This tray carries the flight controller of a six-rotor craft on four soft balls, so that rotor vibration does not reach its sensors. One per craft, 100 a year.

- Controller: 50 × 81.5 mm, 38 g, centred on the datum with its length along y, stuck down on a foam pad of 44 × 73.5 mm.
- Balls: at x = ±28, y = ±60, each with a groove 6.5 mm in diameter and 2 mm wide, and a stiffness of 0.4 N/mm.
- Fixed pillars, 5.5 mm across flats, rise past the tray at x = ±34, y = ±46. It must never touch them.

The rotors turn at about 76 Hz in hover; the suspended mass should swing well below that, near a third. Plugs and leads add about 10 g. Dry conditions.

Four balls give 1.6 N/mm together. To swing near a third of 76 Hz, the floating mass must be about 60 g: √(1600 / 0.06) / 2π = 26 Hz. Controller, plugs and leads make up 48 g, so a tray of about 10 g fits, and there is no need to pare it further.

I rout it from 2 mm ABS sheet, not on the laser, where ABS melts at the edges and gives off toxic fumes, hydrogen cyanide among them. A 2 mm cutter leaves 1 mm radii in the notches where the arms meet the middle, which do no harm. The sheet snaps straight into the balls' grooves. The middle is 52 × 86 mm, just larger than the controller. A 24 × 54 mm window lightens it and still leaves about 1,950 mm² under the foam for the adhesive.

Four arms, 15 mm wide, run slantwise from the corners to the 6.5 mm ball holes. Their slant takes them past the pillars with over 2 mm to spare, which leaves room for the controller to sway.

The model, in FreeCAD:

```python
"""Damper tray."""

import FreeCAD as App
import Part
from FreeCAD import Vector

SIDES = (1, -1)
MOUNT_T = 2
DAMPERS = [(s * 28, t * 60) for s in SIDES for t in SIDES]
DAMPER_NECK = 6.5
EAR_R = 7.5
TRAY = (52, 86)
TRAY_WINDOW = (24, 54)


def rounded_plate(width, depth, radius):
    plate = Part.makeBox(width, depth, MOUNT_T, Vector(-width / 2, -depth / 2, 0))
    corners = [e for e in plate.Edges if e.BoundBox.ZLength > MOUNT_T / 2]
    return plate.makeFillet(radius, corners)


def slot(center, end, radius):
    start = center * 2 - end
    along = (end - start).normalize() * radius
    across = Vector(-along.y, along.x, 0)
    wire = Part.Wire([
        Part.LineSegment(start - across, end - across).toShape(),
        Part.Arc(end - across, end + along, end + across).toShape(),
        Part.LineSegment(end + across, start + across).toShape(),
        Part.Arc(start + across, start - along, start - across).toShape(),
    ])
    return Part.Face(wire).extrude(Vector(0, 0, MOUNT_T))


ears = [slot(Vector(x * 0.7, y * 0.8, 0), Vector(x, y, 0), EAR_R) for x, y in DAMPERS]
tray = rounded_plate(*TRAY, 4).multiFuse(ears).removeSplitter()
tray = tray.cut(rounded_plate(*TRAY_WINDOW, 6))
for x, y in DAMPERS:
    tray = tray.cut(Part.makeCylinder(DAMPER_NECK / 2, MOUNT_T, Vector(x, y, 0)))

result = tray
Part.show(result)
```
